In an oil diffusion pump the uppermost jet leaves a ring gap and must be thrown down and outward, away from the chamber above. This piece is the roof over that gap.
- It rests on a hub 20 mm across. The hub's top is the datum.
- The nozzle's lower lip is 4 mm below the datum, at radius 45.
- An 8 mm rod comes up through the centre. A spring of 16 mm outside diameter round it presses on this part with about 40 N.
- A cooled copper hood surrounds it, with an inside radius of 90 mm or more. The two must stay well apart.
- Vapour near 200 °C; lifted off and washed in solvent every year.
- One per pump, 150 a year.

A flat disc with a flared skirt is enough. The disc lies on the hub, so the 4 mm gap is set without any adjustment here. The spring is narrower than the hub and its force passes straight down through the sheet, so 2 mm of aluminium doesn't bend.

The skirt starts 2 mm outside the lip's radius and drops 32 mm at 30° from vertical. It covers the lip completely and aims the vapour down toward the pump's wall. Its rim ends at radius 67, at least 22 mm from the copper hood.

The centre hole is 8.5 mm, an easy fit on the rod for yearly removal. The bend has a 4 mm inside radius. The shape opens toward the rim, so it is spun in soft 3003 sheet and trimmed.

CAD program (build123d, mm):

```python
"""Top cap. z runs up from the underside of the pump; the hub's top, on which the disc lies, is at z = 1144."""

from math import radians, tan
from build123d import *

WELD_GAP = 0.2
FLOOR_Z = 82
NOZZLE_4, NOZZLE_3, NOZZLE_2, NOZZLE_1 = (225, 455), (182, 665), (135, 875), (45, 1140)
JET_T, JET_CORNER, JET_GAP, JET_SLOPE = 2, 4, 4, tan(radians(30))
LIP = 26
SHOULDER = 34
SKIRT = 32
STEP = JET_T + JET_GAP
FOOT_R = 250
FOOT_H = 45
BELL_R, BELL_TOP, BELL_LIFT = 94, 150, 3
CHIMNEY_D = 2 * NOZZLE_1[0]
ROD_HOLE = 8.5
SPRING_L = 16
COUPLING_NUT_H = 8
COUPLING_L = 23
CAP_Z = NOZZLE_1[1] + JET_GAP
COUPLING_Z = CAP_Z + JET_T + SPRING_L + COUPLING_NUT_H
COLD_Z, COLD_R, COLD_H, COLD_ANGLE, COLD_HOLE = COUPLING_Z + COUPLING_L, 90, 92, radians(8), 7


def mandrel(line):
    """The line with its corners rounded, so that the sheet bends at JET_CORNER either way."""
    points = [Vector(at) for at in line]
    radii = [JET_CORNER + JET_T * ((b - a).cross(c - b).Z > 0) for a, b, c in zip(points, points[1:], points[2:])]
    with BuildLine(mode=Mode.PRIVATE) as inside:
        FilletPolyline(*points, radius=radii)
    return Wire(inside.edges())


def hood(nozzle, neck, lift=0):
    """From the radius neck: a cone, the shoulder over a nozzle's lip, and the skirt that turns the jet down."""
    r, z = nozzle[0] + lift, nozzle[1] + JET_GAP + lift
    return [(neck, z + (r - SHOULDER - neck) / JET_SLOPE), (r - SHOULDER, z), (r + JET_T, z), (r + JET_T + SKIRT * JET_SLOPE, z - SKIRT)]


def lip(nozzle):
    r, z = nozzle
    return [(r - LIP, z - JET_T), (r - JET_T, z - JET_T)]


def topped(hole, line):
    return [(hole / 2, line[0][1]), *line]


SPUN = {
    "Jet base": [*lip(NOZZLE_4), (NOZZLE_4[0] - JET_T, FLOOR_Z + FOOT_H + (FOOT_R - NOZZLE_4[0]) / JET_SLOPE), (FOOT_R - JET_T, FLOOR_Z + FOOT_H), (FOOT_R - JET_T, FLOOR_Z)],
    "Fourth stage": lip(NOZZLE_3) + hood(NOZZLE_4, NOZZLE_3[0] - JET_T),
    "Third stage": lip(NOZZLE_2) + hood(NOZZLE_3, NOZZLE_2[0] - JET_T),
    "Third shield": topped(2 * (NOZZLE_2[0] + JET_GAP), hood(NOZZLE_3, NOZZLE_2[0] + 2 * JET_GAP, STEP)),
    "Second stage": topped(CHIMNEY_D + 2 * WELD_GAP, hood(NOZZLE_2, NOZZLE_1[0] + 2 * STEP)),
    "Second shield": topped(CHIMNEY_D + 2 * JET_GAP, hood(NOZZLE_2, NOZZLE_1[0] + 2.5 * STEP, STEP)),
    "Top cap": topped(ROD_HOLE, hood(NOZZLE_1, 0)[2:]),
    "Fractionating bell": topped(CHIMNEY_D + 2 * WELD_GAP, [(BELL_R - (BELL_TOP - FLOOR_Z - BELL_LIFT) * JET_SLOPE, BELL_TOP), (BELL_R, FLOOR_Z + BELL_LIFT)]),
    "Cold cap": topped(COLD_HOLE, [(COLD_R, COLD_Z), (COLD_R + COLD_H * tan(COLD_ANGLE), COLD_Z - COLD_H)]),
}
line = SPUN["Top cap"]

inside = mandrel(line)
with BuildPart() as piece:
    with BuildSketch(Plane.XZ):
        with BuildLine():
            add(inside.offset_2d(JET_T, side=Side.LEFT))
        make_face()
    revolve(axis=Axis.Z)

result = piece.part
```
